- Hangs one spray gun from a crossbar and sets its height and tilt.
- Datum: the crossbar's centre height. The bar's flat front face is 30 high, with one horizontal T-slot for M5 nuts at the datum.
- The gun clamps on a pin that stands forward from this part. In the lowest setting the pin's axis is 124 mm below the datum. Two more settings lift the gun by 25 and 50 mm.
- The pin is 10 mm in diameter, with an M5 thread in its rear end. The last 3 mm there has two upright flats, 7.85 mm apart. The pin must not turn when the gun is tilted and clamped.
- Load: a 2.5 kg gun, with up to 45 N front to back when the machine brakes hard.
- Glue overspray.
- 400 a year.

A flat bar does this: 25 x 8 mm, 155 long, milled from 6061-T6 plate and left bare.

Three rows of two 5.5 mm holes, 25 mm apart, give the three heights; the operator picks the row that meets the bar's slot. Two holes side by side, 14 mm apart, keep the hanger upright, which one screw would not.

The pin's screw comes from behind through a single hole 124 mm below the top row. Round it, the front face has a slot 8 mm wide and 2.5 deep. The pin's flats lie in it with 0.15 mm of play, so tightening the gun can't turn the pin.

The weakest section is the top row of holes in the lowest setting, where 14 mm of width is left. When braking throws the gun forward, the hanger bears on the bar only above these screws, so the whole lever counts: 45 N x 124 mm / 149 mm³ gives 37 MPa, and 6061-T6 yields at about 240.

The part in build123d (millimetres):

```python
"""Hanger, lying on its back: Y is up and Z is forward. y = 0 is the top row of holes, at the datum in the lowest setting."""

from build123d import *

HANGER_W = 25
HANGER_T = 8
HANGER_DROP = 124
HANGER_HOLES = 14
HANGER_PITCH = 25
PIN_FLATS = 8
PIN_SUNK = 2.5
CLEAR = {3: 3.4, 4: 4.5, 5: 5.5, 6: 6.6, 8: 9}
CUT = Mode.SUBTRACT


def about(size, middle=0):
    return middle - size / 2, middle + size / 2


def span(x, y, radius=0, mode=Mode.ADD):
    """A rectangle of the open sketch, between two x and two y."""
    with Locations((sum(x) / 2, sum(y) / 2)):
        if radius:
            RectangleRounded(abs(x[1] - x[0]), abs(y[1] - y[0]), radius, mode=mode)
        else:
            Rectangle(abs(x[1] - x[0]), abs(y[1] - y[0]), mode=mode)


def pierce(d, points):
    """Round holes in the open sketch."""
    with Locations(*points):
        Circle(d / 2, mode=CUT)


with BuildPart() as hanger:
    with BuildSketch():
        span(about(HANGER_W), (-HANGER_DROP - 24, 7), 2)
        pierce(CLEAR[5], [(x, -HANGER_PITCH * k) for x in about(HANGER_HOLES) for k in range(3)] + [(0, -HANGER_DROP)])
    extrude(amount=HANGER_T)
    with BuildSketch(Plane.XY.offset(HANGER_T)):
        with Locations((0, -HANGER_DROP)):
            SlotCenterToCenter(PIN_FLATS, PIN_FLATS, rotation=90)
    extrude(amount=-PIN_SUNK, mode=CUT)

result = hanger.part
```
